After a reactor's three coils have been lowered over their core legs, nine gaps remain between the coils and the spacer sticks on the legs. They must be filled tight so that the coils cannot hum.

- Each gap is 3 mm wide, give or take 0.35 mm, with parallel upright faces.
- The stick is 10 mm wide and 114 mm high. The coil opposite is enamelled wire, in six of the gaps under thin tape, and nothing may scrape along it.
- Parts go in from above only. The gap's lower end is closed by a seat, or by a bar held there during fitting.
- The filling must stay put until varnish bonds it, and then stand 170 °C.
- The need is 21,600 pieces a year.

One tapered piece would touch parallel faces only at its thick end, and would scrape the coil on its way in. Two equal wedges set head to tail keep their outer faces parallel. The first stands still against the coil and shields it. The second is driven down between that and the stick.

The taper is 1 in 50, far below the friction angle, so the pair holds itself. Each wedge is 95 mm long, 2.64 mm thick at the butt and 0.74 mm at the tip. Together they make 3 mm when the driven butt is level with the stick's top. Its tip is then 19 mm above the seat, and driving it that far adds 0.38 mm.

At 14 mm wide it covers the stick with 2 mm to spare each side. Slices sawn from one bevelled strip of GPO-3, in its 200 °C grade, give every piece the same taper.

The part in CadQuery (millimetres):

```python
"""Wedge. One stands on its butt against the coil and shields it; a second is driven down between that and the stick."""

import cadquery as cq

STICK_LENGTH = 114
WEDGE_WIDTH = 14
WEDGE_T = 3  # of a folding pair, which takes up 0.35 more or less
WEDGE_LENGTH = 95
WEDGE_TAPER = 1 / 50
WEDGE_BUTT = (WEDGE_T + WEDGE_TAPER * STICK_LENGTH) / 2
WEDGE_TIP = WEDGE_BUTT - WEDGE_TAPER * WEDGE_LENGTH

wedge = (
    cq.Workplane("YZ")
    .polyline([(0, 0), (WEDGE_BUTT, 0), (WEDGE_TIP, WEDGE_LENGTH), (0, WEDGE_LENGTH)])
    .close()
    .extrude(WEDGE_WIDTH / 2, both=True)
)

result = wedge
```
